A square vacuum chamber, 305 x 305 mm inside, is built from two shells between a front rim and a back plate 441 mm apart. This is the right-hand shell: the right wall with its share of roof and floor. All joints must be vacuum tight.

Taking the rim's rear face and the chamber's centre as datum:
- the other shell meets this one 30 mm right of centre, on roof and floor
- stiffening bands, 40 mm wide, cross the outside at 141 and 301 mm
- the vacuum pipe's 12 mm spigot enters the right wall at mid-height, 21 mm back
- a gauge pipe with a 16 mm collar stands on the roof's centre line
- heat spreaders lie flat outside, ending 45 mm from centre; heaters press on the right wall.

The atmosphere bears on it at 0.1013 MPa while the wall is at up to about 270 °C, and no lasting deformation is allowed. Inside are solvent traces and water vapour. 400 chambers a year, one such shell in each.

The wall has to hold full vacuum while hot, resist solvents and weld cleanly. That points to 304 stainless: laser cut, bent twice on the brake, TIG welded and passivated with the chamber.

The longest free bay, from the rim to the first band, is 121 mm. At 3 mm thick it sees 0.5 × 0.1013 × 121² / 3² = 82 MPa, against a hot yield of about 120 MPa. At 2 mm it would see 185 MPa and yield. The port hole raises stress locally, so that area needs a hot vacuum proof.

The shell is a U: a wall 311 mm high outside, and two flanges 125.5 mm long that form part of roof and floor. Folding puts the long corners in solid metal and leaves only two lengthwise seams. At 30 mm off centre those seams miss the gauge pipe's collar by 22 mm and the spreaders by 15 mm, and the heater wall has no lengthwise seam.

The inside bend radius is 3 mm, one thickness. The port hole is 12.2 mm, a close fit on the spigot for welding.

The model, in build123d:

```python
"""Right-hand shell. x runs to the back from 47 mm in front of the rim's rear face; y runs to the left and z up from the chamber's centre."""

from build123d import *

PORT_X = 68
HALF = 152.5
WALL = 3
RIM_X = 36
RIM_T = 11
BACK_X = 488
OUTER, SHELL_X, SEAM = HALF + WALL, RIM_X + RIM_T, -30  # the seams run along roof and floor, clear of heaters, spreaders and gauge pipe


def fold(plane, points, t, length):
    """Sheet of thickness t, bent at a radius of t along a centre line, centred on the plane."""
    here, *corners = map(Vector, points)
    with BuildPart() as strip:
        with BuildSketch(plane):
            with BuildLine():
                for corner, onward in zip(corners, corners[1:]):
                    start, end = (corner + (p - corner).normalized() * 1.5 * t for p in (here, onward))
                    TangentArc(start, end, tangent=Line(here, start) % 1)
                    here = end
                Line(here, corners[-1])
            trace(line_width=t)
        extrude(amount=length / 2, both=True)
    return strip.part


def channel(width, height, t):
    """Centre line of a U with these outside sizes."""
    x = (width - t) / 2
    return [(-x, height), (-x, t / 2), (x, t / 2), (x, height)]


def pierce(places, d):
    """Holes through the sheet that lies at these places."""
    with Locations(*places):
        Cylinder(d / 2, 14, mode=Mode.SUBTRACT)


s = -1

with BuildPart() as shell:
    line = [(s * (OUTER - y), z) for z, y in channel(2 * OUTER, OUTER - s * SEAM, WALL)]
    add(fold(Plane.YZ.offset((SHELL_X + BACK_X) / 2), line, WALL, BACK_X - SHELL_X))
    pierce([Rot(a, 0, 0) * Pos(PORT_X, 0, HALF) for a in (-90, 0, 90)], 12.2)

result = shell.part
```
